- Guards the drive side of a wire feeder on a welding robot from knocks and direct spatter, and lets an 80 W motor cool.
- Datum: the point on the feeder's side face midway between two posts that stand 20.5 mm out from it. They have M4 threads and are 172 mm apart, level with each other.
- Between them the motor's end, 84 mm across, stands 16 mm out.
- The side face is 200 mm long, and reaches from 50 mm below the datum to 68 mm above it. Under it, flush with it, lie a 3 mm insulating sheet and the arm's 3 mm steel bracket. The sheet keeps welding current out of the arm, so the cover must not touch the bracket. Beside the motor, an encoder and a gas valve also need cover, within 50 mm above and below the datum.
- Removed for service with a hand tool.
- It carries nothing but itself, on a fast-moving arm.
- 600 a year.

A shallow channel is enough: a front panel with a flange along top and bottom, shut at the end toward the torch and open at the other, so that air can reach the motor. It is laser-cut from 1.5 mm DC01 and bent twice; the end plate, of the same sheet, is welded in, and the whole is powder-coated. The flanges stiffen the panel, so two screws hold it.

The panel rests on the posts and clears the motor by 4.5 mm. It is 200 mm long and leaves 120 mm of height inside. The flanges and the end plate stop 1 mm short of the plane of the feeder's side, so the panel seats on its posts first. The lower flange passes 4 mm below the arm's bracket.

Fifty slots of 56 by 1.2 mm, in two columns, give about 33 cm² of opening, and about 28 cm² once the coat has narrowed them to 1 mm. They are cut in the same pass as the outline. They are this narrow because spatter that flies straight at a wide slot goes through it: with twelve slots of 6 mm, about a sixth of the panel is no guard. These stop every drop over 1 mm; finer ones carry little heat.

An open end toward the torch, at x = -48, lets spatter in too, so the end plate shuts it. It is welded in because a third bend leaves holes at the corners. Air still has the slots, and about 25 cm² at the other end. At its foot the plate is notched to stay 3 mm off the bracket's edge. A larger drop can still slip in through that gap, 3 by 10 mm, which lies below the parts that need cover. The two 4.5 mm screw holes lie outside the columns of slots, each with solid sheet round it.

The model, in CadQuery:

```python
"""Feeder cover. The brief's datum lies at (-148, -66, 172); the cover stands out from it along -Y, and Z is up."""

import cadquery as cq

CLEARANCE = {3: 3.4, 4: 4.5, 5: 5.5, 6: 6.6, 8: 9, 10: 11, 12: 13.5, 16: 18}
FEEDER = (-248, -48, -66, 34, 240)  # back, front, right, left, top
FEEDER_COVER_Y = -88
FEEDER_COVER_Z = (112, 232)
COVER_SHEET = 1.5
FEEDER_VENT, FEEDER_VENT_ROWS, FEEDER_VENT_STEP = (56, 1.2), range(-12, 13), 4  # too narrow for spatter over 1 mm, once coated
FEEDER_COVER_NOTCH = (3, 10)  # keeps the end plate off the arm's bracket: distance from the feeder's side, and height
FEEDER_COVER_SCREWS = [cq.Vector(x, FEEDER_COVER_Y, sum(FEEDER_COVER_Z) / 2) for x in (FEEDER[0] + 14, FEEDER[1] - 14)]


def feeder_vents():
    return [((FEEDER[0] + FEEDER[1]) / 2 + side * 38, FEEDER_COVER_SCREWS[0].z + row * FEEDER_VENT_STEP) for side in (-1, 1) for row in FEEDER_VENT_ROWS]


def bent_block(y, z, depth, height, radius):
    """A block along the feeder, open side at +Y, with the two long edges at -Y rounded."""
    return (
        cq.Workplane("YZ", origin=(back, 0, 0))
        .moveTo(y, z)
        .rect(depth, height, centered=False)
        .extrude(front - back)
        .edges("|X and <Y")
        .fillet(radius)
    )


back, front, right = FEEDER[:3]
inside, (low, high) = FEEDER_COVER_Y + COVER_SHEET, FEEDER_COVER_Z
gap, notch = FEEDER_COVER_NOTCH

outer = bent_block(FEEDER_COVER_Y, low - COVER_SHEET, right - 1 - FEEDER_COVER_Y, high - low + 2 * COVER_SHEET, 3 * COVER_SHEET)
inner = bent_block(inside, low, right - 1 - inside, high - low, 2 * COVER_SHEET)

# the end plate, welded in toward the torch
end_plate = (
    cq.Workplane("YZ", origin=(front - COVER_SHEET, 0, 0))
    .polyline([(inside, low), (right - gap, low), (right - gap, low + notch), (right - 1, low + notch), (right - 1, high), (inside, high)])
    .close()
    .extrude(COVER_SHEET)
)

vents = (
    cq.Workplane("XZ", origin=(0, inside, 0))
    .pushPoints(feeder_vents())
    .slot2D(*FEEDER_VENT)
    .extrude(COVER_SHEET)
)
screw_holes = (
    cq.Workplane("XZ", origin=(0, inside, 0))
    .pushPoints([(p.x, p.z) for p in FEEDER_COVER_SCREWS])
    .circle(CLEARANCE[4] / 2)
    .extrude(COVER_SHEET)
)

result = outer.cut(inner).union(end_plate).cut(vents).cut(screw_holes)
```
